- Side wall of the sealed lower body of a tracked firefighting robot; it carries a front and a rear wheel unit.
- Datum: middle of the body's length and height.
- Floor, deck and rounded ends are 5052 aluminium sheet: its outside lies 112 mm above and below the datum, and runs round centres 340 mm ahead and behind.
- Wheel housings: 318 mm ahead and behind, 21 mm low. Spigot 129.95 mm, with an O-ring groove 3.05 to 6.2 mm behind a 164 mm flange; eight M6 screws on a 147 mm circle, first at 22.5°.
- Belt tensioner: M8 screws 93 mm behind and 119 mm ahead, 26 mm high.
- Drain plug M16 × 1.5: 150 mm ahead, 96 mm low.
- Load on one wheel: up to 5.9 kN, 85 mm outside the wall; kerb knocks treble it.
- The belt runs 10 mm outside the wall.
- Hose spray, IP65.
- 40 a year.

The wall has to seal round two housings and hold their screws, so thickness comes first. At 9.53 mm the O-ring has 2.7 mm of straight seat behind its groove, and an M6 thread gets nine turns. A kerb knock makes 17.7 kN × 85 mm = 1,500 N m; over eight screws on 147 mm the hardest-pulled one takes about 5.1 kN, or some 30 MPa of thread shear.

I take 5052-H32, because it welds to the floor sheet and stands wet service. The outline follows that sheet exactly, 904 × 224 mm, so one weld runs all round the edge.

The blank is laser-cut. The 130 mm seats are machined once the hull is welded, since welding would pull them out of line. Both mouths of each seat have a 0.6 mm chamfer to lead the O-ring in. Every hole goes right through, so one piece serves left and right. The M6 and M8 screws therefore go in with sealing thread lock: they stand outside the O-rings, and spray would creep along bare threads into the hull.

CAD program (build123d, mm):

```python
"""Hull side."""

import math
from build123d import *

PLATE = 9.53
LEAD_IN = 0.6
AXLE_X = 318
AXLE_Z = 157
SHELF_X = 13
SHELF_BOLT_X = 106
SHELF_BOLT_Z = 204
HULL_X = 340
HULL_Z = 178
HULL_R = 112
DRAIN = (150, 82)  # a plug low in each side
SEAT_D = 130
FLANGE_PCD = 147
FLANGE_SCREWS = 8
DOWN = (Align.CENTER, Align.CENTER, Align.MAX)
FLIP, SIDES, MIDDLE = Rot(180, 0, 0), (-1, 1), [(0, 0)]


def lift(z):
    return Pos(0, 0, z)


def polar(radius, angle):
    return radius * math.cos(math.radians(angle)), radius * math.sin(math.radians(angle))


def ring_of(pcd, count, start=0):
    return [polar(pcd / 2, start + k * 360 / count) for k in range(count)]


def drill(face, spots, diameter, depth):
    """Holes down from a face of the piece being built."""
    with Locations(*[face * Pos(*spot) for spot in spots]):
        Cylinder(diameter / 2, depth, align=DOWN, mode=Mode.SUBTRACT)


def lead_in(face, diameter):
    """Chamfers the mouth of a bore in the piece being built."""
    with Locations(face):
        Cone(diameter / 2 - 1, diameter / 2 + LEAD_IN, LEAD_IN + 1, align=DOWN, mode=Mode.SUBTRACT)


FLANGE_HOLES = ring_of(FLANGE_PCD, FLANGE_SCREWS, 180 / FLANGE_SCREWS)

with BuildPart() as side:
    with BuildSketch():
        SlotCenterToCenter(2 * HULL_X, 2 * HULL_R)
    extrude(amount=PLATE)
    for end in SIDES:
        axle = Pos(end * AXLE_X, AXLE_Z - HULL_Z, PLATE)
        drill(axle, MIDDLE, SEAT_D, PLATE)
        for face in (axle, axle * lift(-PLATE) * FLIP):
            lead_in(face, SEAT_D)
        drill(axle, FLANGE_HOLES, 6, PLATE)
    drill(lift(PLATE), [(SHELF_X + s * SHELF_BOLT_X, SHELF_BOLT_Z - HULL_Z) for s in SIDES], 8, PLATE)
    drill(lift(PLATE), [(DRAIN[0], DRAIN[1] - HULL_Z)], 16, PLATE)

result = side.part
```
